The front of the drilling head has a window through which fitters reach the feed's overload coupling. The head's 110 V terminals stand behind it too. We need a panel that closes it and gives the operator a flat, light surface for the speed and feed chart.

Measure from the window's centre. The window is 366 mm wide and 145 high, with 10 mm corners. Four M4 threads, 10 mm deep, lie at ±189 mm across and ±78.5 mm up and down.

The flat of the casting ends 198.5 mm to either side. Another panel's edge lies 87.5 mm below the centre, and an oil sight glass begins 124.5 mm above it.

Nothing loads the panel except hands and the odd knock. Coolant and chips hit it, and operators wipe it daily, so its edges must not cut. It comes off for service only. Quantity: 120 a year.

This is a flat cover that must stay readable and be pleasant to wipe. I cut it by laser from 2 mm aluminium 5052, which won't rust where chips scratch the coat, and powder-coat it white so that the chart stands out.

At 394 x 173 mm it overlaps the window by 14 mm on every side. The M4 screws sit in that border, 8 mm from the panel's edge, through 4.5 mm holes.

The sides end 1.5 mm inside the casting's flat. The lower edge leaves a 1 mm gap to the panel below, so either comes off without the other.

The front edge has a 0.4 mm chamfer and the corners a 2 mm radius, because a cloth and fingers run over them. Four screws are enough for a sheet that carries nothing.

Held only at its corners, 378 mm apart along the top, so thin a sheet would by itself let coolant in to the 110 V terminals behind it. So the fitter first lays a 3 mm bead of neutral-cure silicone on the casting, all round the window and inside the screws. He presses the panel down on it and wipes off what squeezes out, which keeps the gap below clear.

The coat and the silicone insulate the panel from the casting, and a 110 V wire that came loose behind it could make it live. So one of the screws has a toothed steel washer under its head, which bites through the coat and joins the panel to the casting. Bead and washer are renewed each time the panel comes off.

CAD program (build123d, mm):

```python
"""Chart panel. The window's centre is at x = 0, y = 105.5; z = 0 is the back, which is bedded on the casting in silicone."""

import math
from functools import cache
from build123d import *

def grid(us, vs):
    return [(u, v) for u in us for v in vs]


SHEET_EDGE = 0.4
CLEAR = {3: 3.4, 4: 4.5, 5: 5.5, 6: 6.6, 8: 9, 10: 11, 12: 13.5, 16: 17.5, 24: 26}
PANEL_HALF = 197
PANEL_T = 2
CHART_Z = (19, 192)
CHART_SCREWS = grid((-189, 189), (27, 184))
CUT = Mode.SUBTRACT
WAYS = {"+X": (1, 0, 0), "-X": (-1, 0, 0), "+Y": (0, 1, 0), "-Y": (0, -1, 0), "+Z": (0, 0, 1), "-Z": (0, 0, -1)}


@cache
def across(axis, at):
    """The sketch plane square to an axis. Its coordinates are y, z for X; x, z for Y; x, y for Z."""
    return {"X": Plane.YZ.offset(at), "Y": Plane.XZ.offset(-at), "Z": Plane.XY.offset(at)}[axis]


def outline(corners):
    """A polygon; a corner's third number is its radius."""
    with BuildSketch() as sketch:
        points = [c[:2] for c in corners]
        clockwise = sum((b[0] - a[0]) * (b[1] + a[1]) for a, b in zip(points, points[1:] + points[:1])) > 0
        Polygon(*(points[::-1] if clockwise else points), align=None)
        for radius in sorted({c[2] for c in corners if len(c) > 2 and c[2]}):
            fillet([at for at in sketch.vertices() if any(c[2:] == (radius,) and math.dist(c[:2], (at.X, at.Y)) < 0.001 for c in corners)], radius)
    return sketch.sketch


def rectangle(u0, u1, v0, v1, radius=0):
    return [(u0, v0, radius), (u1, v0, radius), (u1, v1, radius), (u0, v1, radius)]


def prism(section, axis, start, end, mode=Mode.ADD, at=((0, 0),)):
    """Extrudes an outline or a sketch along an axis, at each of the places."""
    sketch = outline(section) if isinstance(section, list) else section
    extrude([face for spot in at for face in (across(axis, start) * Pos(*spot) * sketch).faces()], end - start, dir=WAYS["+" + axis], mode=mode)


def block(x0, x1, y0, y1, z0, z1, mode=Mode.ADD, radius=0):
    prism(rectangle(x0, x1, y0, y1, radius), "Z", z0, z1, mode)


@cache
def disc(d):
    with BuildSketch() as sketch:
        Circle(d / 2)
    return sketch.face()


def boss(d, axis, start, end, at=((0, 0),), mode=Mode.ADD):
    prism(disc(d), axis, start, end, mode, at)


def holes(d, axis, start, end, at=((0, 0),)):
    boss(d, axis, start, end, at, CUT)


def edges_at(builder, axis, level):
    """The edges that lie in the plane square to an axis at that level."""
    return builder.edges().filter_by(lambda edge: all(abs(getattr(edge @ k, axis) - level) < 0.001 for k in (0, 0.4, 1)))


with BuildPart() as panel:
    block(-PANEL_HALF, PANEL_HALF, *CHART_Z, 0, PANEL_T, radius=2)
    chamfer(edges_at(panel, "Z", PANEL_T), SHEET_EDGE)
    holes(CLEAR[4], "Z", 0, PANEL_T, CHART_SCREWS)  # a toothed washer under one screw's head earths the panel

result = panel.part
```
